In each rotor drive of a small quadcopter, a plastic gear turns the rotor directly, and this shaft keeps the gear upright and stops it from flying off. It runs in two flanged bronze bushes of 2 mm bore, each 3 mm long, with their outer flange faces 13.2 mm apart. It goes in from below, through both. The gear is then pressed on above, 0.1 mm clear of the upper flange; its bore is 1.69 mm wide and 5.7 mm deep. The rotor pulls upward with 0.75 N at up to 6,270 rpm, and that pull must end on the lower bush's flange, which is 5 mm across. Damp air must not rust the shaft. Four to an aircraft make 400,000 a year.

At 400,000 a year a headed wire pin beats a turned one, since the head costs no chips. Stainless 304 resists damp without plating, which would upset the running fit.

The head is 3.4 mm across and 0.9 mm thick. It bears on the lower flange and carries the 0.75 N. With the gear on, the shaft has 0.2 mm of end play in all.

The running length is ground to 1.96 mm, which leaves 0.04 mm in the bushes, and it ends level with the upper flange.

Above that the shaft steps down to 1.7 mm for the gear. Twelve knurled ridges bring it to 1.78 mm, enough to bite into the 1.69 mm plastic bore. They still pass the 2 mm bushes with 0.11 mm on each side, so assembly does not score the bronze.

The tip ends 5.4 mm inside the gear, short of the bore's floor, so the end play can be set while pressing.

The model, in CadQuery:

```python
"""Rotor shaft. Its head takes the rotor's thrust against the lower bush, and its knurled tip holds the gear, which turns it."""

import cadquery as cq

BUSH = (2, 4, 3, 5, 0.5)  # bore, outside, length, flange, flange thickness
TUBE_TOP = 12.2
SHAFT_D, SHAFT_HEAD, SHAFT_TOP, END_FLOAT = 1.96, (3.4, 0.9), 18.2, 0.1
SHAFT_TIP_D, SHAFT_STEP, KNURL_L = 1.7, 0.36, 4.4  # over its knurl the tip is 1.78, and passes the bushes freely
KNURL_H = 0.04


def knurl(d, ridges, z):
    """The section of a straight knurl's ridges, at height z on a shaft of diameter d."""
    return cq.Workplane("XY", origin=(0, 0, z)).polarArray(d / 2, 0, 360, ridges).polygon(4, 2 * KNURL_H)


SHAFT_Z = -BUSH[4] - END_FLOAT
SHAFT_L, JOURNAL_L = SHAFT_TOP - SHAFT_Z, TUBE_TOP + BUSH[4] - SHAFT_Z
KNURL_FROM = SHAFT_L - 0.5 - KNURL_L


def shaft_profile(journal):
    """Head, journal, the step down and the tip, as (radius, height) points."""
    head, high, tip = SHAFT_HEAD[0] / 2, SHAFT_HEAD[1], SHAFT_TIP_D / 2
    return [(0, -high), (head - 0.25, -high), (head, 0.25 - high), (head, 0), (journal / 2, 0), (journal / 2, JOURNAL_L), (tip, JOURNAL_L + SHAFT_STEP),
            (tip, SHAFT_L - 0.3), (tip - 0.2, SHAFT_L), (0, SHAFT_L)]


shaft = (
    cq.Workplane("XZ")
    .polyline(shaft_profile(SHAFT_D))
    .close()
    .revolve(360, (0, 0), (0, 1))
    .union(knurl(SHAFT_TIP_D, 12, KNURL_FROM).extrude(KNURL_L))
)

result = shaft
```
